- Clamps the rim of a small rubber switch boot watertight on a lid, and takes the end of the button's travel.
- Datum: the lid's flat top, at the middle of the boot.
- Boot rim: 13.6 mm outside, 8.4 inside, 1.5 thick; to be squeezed to 1.2 mm. Its centre, 3.8 mm across, moves up and down and must stay free.
- The lid has two blind screw holes, 2.5 mm wide and 7 deep, at x ±11.
- The button has two stops, 2.6 mm across, at x ±6.3. They should meet a hard face at z 3.2.
- Immersed in pool water, 0.25 bar.
- 30,000 a year.

Two jobs set the heights. The underside has a recess 1.2 mm deep, so when the ring sits flat on the lid the 1.5 mm rim is squeezed by exactly a fifth, however hard the screws are turned. The top lies at 3.2 mm, where the button's stops should land.

The recess is 14.8 mm across, wider than the rim, to give the squeezed rubber somewhere to go. An 8.6 mm hole leaves the boot's middle free. The stops come down between that hole and the screw holes, where 2 mm of plastic remains above the recess.

The outline is 30 x 18 mm with 7 mm corners, enough to surround the recess and two 3.2 mm clearance holes at x ±11.

ABS is stiff enough for so short a span and cheap to mould. The tool parts at the underside; the sides taper one degree upward and no slide is needed.

CAD program (CadQuery, mm):

```python
"""Boot ring. Squeezes the boot's rim by a fifth"""

import cadquery as cq

DRAFT = 1
BOOT_SCREW_X = 11
CLEAR = 3.2

outline = cq.Sketch().rect(2 * BOOT_SCREW_X + 8, 18).vertices().fillet(7)

# the holes widen upward by the draft
holes = (
    cq.Workplane("XY")
    .circle(4.3)
    .pushPoints([(-BOOT_SCREW_X, 0), (BOOT_SCREW_X, 0)])
    .circle(CLEAR / 2)
    .extrude(3.2, taper=-DRAFT)
)

ring = (
    cq.Workplane("XY")
    .placeSketch(outline)
    .extrude(3.2, taper=DRAFT)
    .cut(holes)
    .cut(cq.Workplane("XY").circle(14.8 / 2).extrude(1.2))
)

result = ring
```
